- Job: joins a robot's upright steel tube to its deck.
- Datum: the tube's axis, y to the back.
- Tube: 40 × 40 × 2 mm mild steel, standing on the part; this joint is never undone, and the finished column must not rust.
- Deck: 5 mm steel with captive M8 nuts at (±40, −17) and (±40, 59).
- The column is lowered through an opening in the cover above. Its front edge is at y = −31, where it is 50 mm wide to each side; it widens at 45° to 98 mm at y = 17, and is wider still behind.
- Worst load: 132 N m sideways, from a push at the robot's head.
- 120 a year, indoors.

A flat plate is enough if it is stiff between tube and screws. Sideways, 132 N m over the 80 mm screw spacing pulls with 1.65 kN. The front screw stands nearer the tube and takes 59/76 of that, 1.28 kN. Its lever to the tube's face is 20 mm; on a 50 mm strip of 5 mm plate this gives about 123 MPa, half of what S235 bears.

The plate is 104 × 100 mm. It reaches only 29 mm ahead of the axis, to pass the cover's opening, and 71 mm behind it. With 8 mm corners it also clears the opening's slanted sides.

The screw holes are 9 mm. A 12 mm hole under the tube vents it during welding and coating.

The shape is all outline, so it is laser-cut, then welded and coated with the tube.

The part in build123d (millimetres):

```python
"""Column foot. The origin is the middle of the plate's underside; the tube's axis stands at y = -21."""

from build123d import *

SIDES = (1, -1)  # the robot's left (+x) and right


def grid(size, at=(0, 0)):
    return list(dict.fromkeys((at[0] + i * size[0] / 2, at[1] + j * size[1] / 2) for i in SIDES for j in SIDES))


CLEAR = {2.5: 2.9, 3: 3.4, 4: 4.5, 5: 5.5, 6: 6.6, 8: 9}
PLATE = 5
COLUMN_Y = 15
FOOT, FOOT_Y, FOOT_BOLTS = (104, 100), 36, (80, 76)


def circles(points, d):
    with Locations(*points):
        Circle(d / 2, mode=Mode.SUBTRACT)


with BuildPart() as foot:
    with BuildSketch():
        RectangleRounded(*FOOT, 8)
        circles(grid(FOOT_BOLTS), CLEAR[8])
        circles([(0, COLUMN_Y - FOOT_Y)], 12)  # vents the welded tube
    extrude(amount=PLATE)

result = foot.part
```
